This cover closes the greased gear case of a robot's swinging wheel arm, and carries the arm's outer pivot and the outer axle bearing. Datum: the pivot axis at the case's mouth; x towards the axle, z outward.

- Case outline: 17.5 mm radius round the pivot, running straight to the axle at x 58.15, where the radius is 23.1 mm. The two screw bosses at x 41.3, 4.7 mm across, stand out of it.
- Pilot holes for 2.2 mm screws: (−10.5, ±9.5) and (41.3, ±16.8). Locating holes, 2.45 mm: (23.3, ±14.6).
- Two 2 mm gear pins at x 15.75 and 33.75 end at z 2.0; hold them upright.
- Pivot wall: z 4.9 to 7.9, bore 8.25 mm.
- Bearing bush: 9 mm outside, 6 long, for a 6 mm axle. The robot's weight puts 25 N across it.
- The wheel's hub begins at z 8.6; its rim, 24 mm or more from the axle, at z 4.5.

The arm swings 22 degrees. Make 120,000 a year; any cover must fit any case.

The cover has to line up two gear pins, a bearing and a pivot on a separate moulding. ABS, injection moulded, gives all of these in one piece on a 2 mm plate.

Two pointed 2.2 mm pegs, 4.2 mm long, enter the case before the pin seats meet their pins. They have 0.25 mm of play. The seats have 0.15 mm and coned mouths, which absorbs differences between mouldings. Each seat is 2.1 mm deep, so it needs a small cap outside the plate.

The bush goes in from inside. The outer half of its seat's depth grips at 8.92 mm; the half at the mouth is wider and leads it in. An end wall with a 6.6 mm hole retains it. This boss ends at z 8, which leaves 0.6 mm to the wheel's hub.

The pivot is an 8 mm stub with an 11 mm shoulder, 0.2 mm from the wall. It is cored out to avoid a thick section.

The part in CadQuery (millimetres):

```python
"""Gear arm cover. Here z starts at the outside of the case's floor; the case's mouth, z 0 in the brief, lies at CASE_H = 17.5."""

import cadquery as cq

DRAFT = 0.6
SMALL_CLEAR = 2.4
SMALL_BOSS = 4.6
SIDES = (-1, 1)  # signs of y, on both sides of the line from pivot to axle
STAGE_1, STAGE_2, STAGE_3 = (0.5, 13, 50), (0.6, 12, 48), (0.8, 12, 49)
CASE_T, CASE_H = 2, 17.5  # floor and cover, height to the cover
GEAR_PIN, PIN_L, PIN_Z = 2, 18, 1.5  # each pin is shut in between two blind seats
PIN_BOSS_D = 4.6
PEG_D, PEG_L = 2.2, 4.2  # a cover's pegs find the case before its seats meet the pins
SEAT_PLAY = 0.15
AXLE_D = 6
BUSH_D, BUSH_L = 9, 6
GEAR_1_X = STAGE_1[0] * (STAGE_1[1] + STAGE_1[2]) / 2
GEAR_2_X = GEAR_1_X + STAGE_2[0] * (STAGE_2[1] + STAGE_2[2]) / 2
ARM_PINS = ((GEAR_1_X, 0), (GEAR_2_X, 0))
ARM_L = GEAR_2_X + STAGE_3[0] * (STAGE_3[1] + STAGE_3[2]) / 2
ARM_R = 17.5
BARREL_R = 23.1
TRUNNION_D = 8
ARM_SCREWS = [(x, s * y) for x, y in ((-10.5, 9.5), (41.3, 16.8)) for s in SIDES]
ARM_PEGS = [(23.3, s * 14.6) for s in SIDES]


def turned(corners):
    """A section (r, z), revolved about the upright through the origin."""
    return cq.Workplane("XZ").polyline(corners).close().revolve(360, (0, 0, 0), (0, 1, 0))


inset = 0.2
top = CASE_H + CASE_T
r, tip, seat, end = PEG_D / 2, CASE_H - PEG_L, (GEAR_PIN + SEAT_PLAY) / 2, PIN_Z + PIN_L + 0.1
inside = cq.Workplane("XY", origin=(0, 0, CASE_H))
outside = cq.Workplane("XY", origin=(0, 0, top))

# The plate, with its barrel end and screw lugs
cover = (
    inside.moveTo(ARM_L / 2, 0)
    .slot2D(ARM_L + 2 * (ARM_R - inset), 2 * (ARM_R - inset))
    .extrude(CASE_T)
    .copyWorkplane(inside)
    .moveTo(ARM_L, 0)
    .circle(BARREL_R - inset)
    .extrude(CASE_T)
    .copyWorkplane(inside)
    .pushPoints(ARM_SCREWS)
    .circle((SMALL_BOSS + 0.4) / 2)
    .extrude(CASE_T)
)

# The caps over the pins, the trunnion with its shoulder, and the bush's boss
cover = (
    cover.copyWorkplane(outside)
    .pushPoints(ARM_PINS)
    .circle(PIN_BOSS_D / 2)
    .extrude(end + 1 - top, taper=DRAFT)
    .copyWorkplane(outside)
    .circle((TRUNNION_D + 3) / 2)
    .extrude(2.7, taper=DRAFT)
    .copyWorkplane(outside)
    .circle((TRUNNION_D + 0.05) / 2)
    .extrude(7, taper=DRAFT)
    .copyWorkplane(outside)
    .moveTo(ARM_L, 0)
    .circle((BUSH_D + 4.2) / 2)
    .extrude(6, taper=DRAFT)
)

# Pointed pegs
peg = turned([(0, tip), (0.5, tip), (r - 0.03, tip + 1.2), (r, CASE_H), (0, CASE_H)])
for x, y in ARM_PEGS:
    cover = cover.union(peg.translate((x, y, 0)))

# The caps' coned seats
pin_seat = turned([(0, CASE_H), (seat + 0.6, CASE_H), (seat, CASE_H + 0.6), (seat, end), (0, end)])
for x, y in ARM_PINS:
    cover = cover.cut(pin_seat.translate((x, y, 0)))

# The bush's seat grips in the half next to its floor; the half at its mouth leads the bush in.
cover = (
    cover.copyWorkplane(inside)
    .circle(4.4 / 2)
    .cutBlind(CASE_T + 5, taper=DRAFT)
    .copyWorkplane(inside)
    .moveTo(ARM_L, 0)
    .circle((BUSH_D + 0.14) / 2)
    .cutBlind(BUSH_L / 2, taper=2)
    .copyWorkplane(inside)
    .moveTo(ARM_L, 0)
    .circle((BUSH_D - 0.08) / 2)
    .cutBlind(BUSH_L)
    .copyWorkplane(inside)
    .moveTo(ARM_L, 0)
    .circle((AXLE_D + 0.6) / 2)
    .cutBlind(CASE_T + 6)
    .copyWorkplane(inside)
    .pushPoints(ARM_SCREWS)
    .circle(SMALL_CLEAR / 2)
    .cutBlind(CASE_T)
)

result = cover
```
